- Holds a drone's retracting leg and its down-lock. 400 a year, outdoors.
- Datum: the leg's pivot; x outboard, z up.
- Leg: its knuckle, 30 wide over the bush flanges, turns on a 10 mm pin and swings from 14.6° to 87.6° outward.
- Lock lever: hub 21.8 wide, on a 6 mm pin at x -48.6, z 49.9. When locked, its flat heel needs a stop above it at z 52.4, from x -30 to -22. The lever and its strut fold downward in between.
- Hull: a lower plate with its top at z 19 and an upper plate with its underside at z 57. The lower one has a slot 19 wide from x -65 to -43, 41 wide from there to 7, and 30 wide further out.
- A hard landing: 2.2 kN from the strut into the lever, 0.3 kN on the stop, 2.1 kN outward on the leg's pin, 69 N·m in all.

Both pins and the stop belong in one piece, so that the strut's 2.2 kN closes inside it and the hull sees only the landing itself. I mill it from 6061 and anodise it.

The bracket fills the height between the plates and is 40 mm wide, to pass the 41 mm slot. Four M4 threads face the lower plate and four the upper one. The 69 N·m then reaches the plates as forces in their own planes, 41 mm apart, about 1.7 kN each.

A 22 mm gap runs through the middle for the lever, with 9 mm walls beside it. Toward the leg it widens to 30.2 for the knuckle. The ears left there are 4.9 mm thick, and the pin bears on them with 2,100 / (2 × 4.9 × 10) = 21 MPa. The stop is a roof 4.6 mm thick that starts at x -30; inboard of it the gap is open to the top. A window through both walls saves weight. Inner corners have a 6.5 mm radius for a long cutter.

The model, in build123d:

```python
"""Leg bracket. Origin on the leg's pivot. It carries the down-lock's pivot and stop too, so the strut's force stays inside it, and floor and deck take the leg's moment in their planes."""

import math
from build123d import *

Y = Vector(0, 1, 0)
Z = Vector(0, 0, 1)
SIDES = (1, -1)
PITCH = {2.5: 0.45, 3: 0.5, 4: 0.7, 5: 0.8}
LEAD_IN = 0.3
PLATE = 3
DECK_Z = 41
HINGE_D = 6
SLEEVE_D = 35
LEG_X = 168
LEG_DROP = 16
SPLAY = 14.6
KNUCKLE_D = 28
LEG_PIN_D = 10
LEG_BUSH_FLANGE = (18, 1)
CRANK_L = 32
CRANK_ANGLE = 44
SIDE_PLAY = 0.1
STRUT_L = 40
STRUT_R = 5.5
OVER_CENTRE = 5
LOCK_L = 28
LOCK_TILT = 16
LOCK_HEEL = (18, -3)
BRACKET_W, BRACKET_GAP, BRACKET_ROOF, BRACKET_FORK, BRACKET_CORNER, BRACKET_THREAD = 40, 22, -30, (-16, 27), 6.5, 8  # the roof starts at x; the fork widens from x, up to z
BRACKET_FOOT, BRACKET_TOP = LEG_DROP + PLATE, LEG_DROP + DECK_Z
BRACKET_LINE = [(-74, BRACKET_FOOT), (-37, BRACKET_FOOT, BRACKET_CORNER), (-4.5, -10.5, 10), (10.5, -10.5, 10), (10.5, 4, 10), (2, BRACKET_FOOT, 10), (-8, BRACKET_TOP), (-55, BRACKET_TOP, 6), (-74, 30, 3)]
BRACKET_WINDOW, BRACKET_FLOOR_XS, BRACKET_DECK_XS, BRACKET_SCREW_Y = (-25, 32, 30, 20), (-68, -50), (-36, -15), 15.5


def turned(x, z, angle):
    a = math.radians(angle)
    return x * math.cos(a) - z * math.sin(a), x * math.sin(a) + z * math.cos(a)


def rounded_wire(corners, radii):
    ends, edges = [], []
    for k, (p, r) in enumerate(zip(corners, radii)):
        a, b = (corners[k - 1] - p).normalized(), (corners[(k + 1) % len(corners)] - p).normalized()
        half = math.acos(max(-1, min(1, a.dot(b)))) / 2
        ends.append((p + a * (r / math.tan(half)), p + (a + b).normalized() * (r / math.sin(half) - r), p + b * (r / math.tan(half))) if r else (p, p, p))
    for k, (start, middle, end) in enumerate(ends):
        edges.append(Edge.make_line(ends[k - 1][2], start))
        if radii[k]:
            edges.append(Edge.make_three_point_arc(start, middle, end))
    return Wire(edges)


def outline(points, plane=Plane.XY, corner=0):
    """A face through points (u, v) or (u, v, corner radius), facing as the plane does."""
    if sum(a[0] * b[1] - a[1] * b[0] for a, b in zip(points, [*points[1:], points[0]])) < 0:
        points = points[::-1]
    return plane * Face(rounded_wire([Vector(p[0], p[1]) for p in points], [p[2] if len(p) > 2 else corner for p in points]))


def block(xs, ys, zs, mode=Mode.ADD):
    with Locations((sum(xs) / 2, sum(ys) / 2, sum(zs) / 2)):
        Box(*(abs(b - a) for a, b in (xs, ys, zs)), mode=mode)


def rods(starts, way, d, length, mode=Mode.ADD):
    with Locations(*[Plane(Vector(p), z_dir=way) for p in starts]):
        Cylinder(d / 2, length, align=(Align.CENTER, Align.CENTER, Align.MIN), mode=mode)


def holes(mouths, way, d, depth):
    rods(mouths, way, d, depth, Mode.SUBTRACT)


def tapped(mouths, way, m, depth):
    """Blind threads, drilled three pitches deeper."""
    holes(mouths, way, m, depth)
    holes(mouths, way, m - PITCH[m], depth + 3 * PITCH[m])


def lead_in(mouth, way, d, size=0.5):
    with Locations(Plane(Vector(mouth), z_dir=way)):
        Cone(d / 2 + size, d / 2, size, align=(Align.CENTER, Align.CENTER, Align.MIN), mode=Mode.SUBTRACT)


def pin_hole(at, d, *faces):
    """Through along y, with a lead-in at each face named."""
    holes([(at[0], -SLEEVE_D, at[1])], Y, d, 2 * SLEEVE_D)
    for y in faces:
        lead_in((at[0], y, at[1]), Y * -math.copysign(1, y), d, LEAD_IN)


CRANK_AT = turned(0, CRANK_L, -CRANK_ANGLE)
KNEE_AT = turned(LOCK_L, 0, -LOCK_TILT)
LOCK_AT = tuple(crank - strut - knee for crank, strut, knee in zip(turned(*CRANK_AT, SPLAY), turned(STRUT_L, 0, -LOCK_TILT - OVER_CENTRE), KNEE_AT))
LOCK_STOP = LOCK_AT[1] + LOCK_HEEL[1] + STRUT_R


def window(x, y, w, l, r=6):
    return [(x + s * w / 2, y + t * l / 2, r) for s, t in ((1, 1), (-1, 1), (-1, -1), (1, -1))]


fork = KNUCKLE_D + 2 * (LEG_BUSH_FLANGE[1] + SIDE_PLAY)
with BuildPart() as bracket:
    extrude(outline(BRACKET_LINE, Plane.XZ), BRACKET_W / 2, both=True)
    extrude(outline(window(*BRACKET_WINDOW, BRACKET_CORNER), Plane.XZ), BRACKET_W / 2, both=True, mode=Mode.SUBTRACT)
    block((-LEG_X, LEG_X), (-BRACKET_GAP / 2, BRACKET_GAP / 2), (-BRACKET_TOP, LOCK_STOP), Mode.SUBTRACT)
    for x, width, z, end in ((BRACKET_ROOF, BRACKET_GAP, BRACKET_TOP, Align.MAX), (BRACKET_FORK[0], fork, BRACKET_FORK[1], Align.MIN)):
        with BuildSketch(Plane.XY.offset(z)):
            with Locations((x, 0)):
                RectangleRounded(LEG_X, width, BRACKET_CORNER, align=(end, Align.CENTER))
        extrude(amount=-BRACKET_TOP, mode=Mode.SUBTRACT)
    pin_hole((0, 0), LEG_PIN_D, BRACKET_W / 2, -BRACKET_W / 2)
    pin_hole(LOCK_AT, HINGE_D, BRACKET_W / 2, -BRACKET_W / 2)
    for xs, z, way in ((BRACKET_FLOOR_XS, BRACKET_FOOT, Z), (BRACKET_DECK_XS, BRACKET_TOP, -Z)):
        tapped([(x, s * BRACKET_SCREW_Y, z) for x in xs for s in SIDES], way, 4, BRACKET_THREAD)

result = bracket.part
```
